Last member of a small planetary gearbox that turns a coin disc: it collects the push of three planet gears and passes it to the output shaft. Datum: the shaft's shoulder, on the axis; distances run away from the disc.

- Shaft: a knurled 7 mm seat from 0 to 5.3 mm, then a 3 mm spigot that must stay free. A fixed face lies 0.3 mm on the disc's side of the shoulder.
- Planets: three at 120° on a 12.6 mm radius, 5 mm thick, bores 4.2 mm, near faces at 5.5 mm. They turn freely.
- The sun gear between them ends at 5.6 mm, the next carrier at 10.8 mm.
- The fixed ring gear's teeth leave a 20.8 mm radius clear.
- Torque: 2 N·m at a jam, both ways; speed up to 90 rpm.
- Quantity: 50,000 a year.

The planets' pins decide the material. At 2 N·m each carries 2,000 / (3 × 12.6) = 53 N, centred 2.7 mm from its root. On a 4 mm pin that is 53 × 2.7 / 6.3 = 23 MPa, which glass-filled nylon takes. So the pins are moulded in one piece with the plate, and no steel pins need pressing in.

The plate is 2.5 mm thick with a 16.5 mm radius, 1.9 mm beyond the pins. It ends 0.2 mm short of the planets. The pins are 5.1 mm long and stop just inside the planets' far faces, clear of the next carrier.

A 2.8 mm hub on the disc's side lengthens the bore to the full 5.3 mm of knurl. At 6.92 mm it is a press fit up to the shoulder, with a small lead-in. The torque shears the knurled surface with about 5 MPa.

The model, in FreeCAD:

```python
"""Output carrier. The shaft's shoulder lies at z = HUB_TOP = -17.3, and z runs toward the disc."""

import math

import FreeCAD as App
import Part
from FreeCAD import Vector

WALL = 2.5
DRAFT = 1
PLAY = 0.2
PRESS = 0.08
FLOOR = -10  # of the coin track
MODULE = 0.6
SUN = 12
PLANET = 30
FACE = 5
ORBIT = MODULE * (SUN + PLANET) / 2
RING_TOP = -20
PLANET_PIN = 4
CARRIER_R = 16.5
SEAT_D = 7
BUSH_L = 10
THRUST_H = 4
THRUST_TOP = FLOOR + THRUST_H
BUSH_SHOULDER = THRUST_TOP - BUSH_L - 1
CARRIER_TOP, HUB_TOP = RING_TOP - 0.1, BUSH_SHOULDER - 0.3
CARRIER_UNDER = CARRIER_TOP - WALL
PLANET_TOP = CARRIER_UNDER - PLAY


def carrier():
    """A plate with the pins of three planets."""
    plate = Part.makeCylinder(CARRIER_R, WALL, Vector(0, 0, CARRIER_UNDER))
    pin_end = PLANET_TOP - FACE + 0.1
    pins = []
    for i in range(3):
        a = math.radians(120 * i)
        pos = Vector(ORBIT * math.cos(a), ORBIT * math.sin(a), pin_end)
        pins.append(Part.makeCylinder(PLANET_PIN / 2, CARRIER_UNDER - pin_end, pos))
    return plate.multiFuse(pins)


hub_r = (SEAT_D + 7) / 2
hub_h = HUB_TOP - CARRIER_TOP
hub = Part.makeCone(
    hub_r, hub_r - hub_h * math.tan(math.radians(DRAFT)), hub_h, Vector(0, 0, CARRIER_TOP)
)

# pressed on up to the shaft's shoulder
bore = Part.makeCylinder(
    (SEAT_D - PRESS) / 2, HUB_TOP - CARRIER_UNDER + 1, Vector(0, 0, CARRIER_UNDER - 1)
)
sink_r = (SEAT_D + 0.4) / 2
sink = Part.makeCone(0, sink_r, sink_r, Vector(0, 0, HUB_TOP - sink_r))

result = carrier().fuse(hub).cut(bore).cut(sink).removeSplitter()
Part.show(result)
```
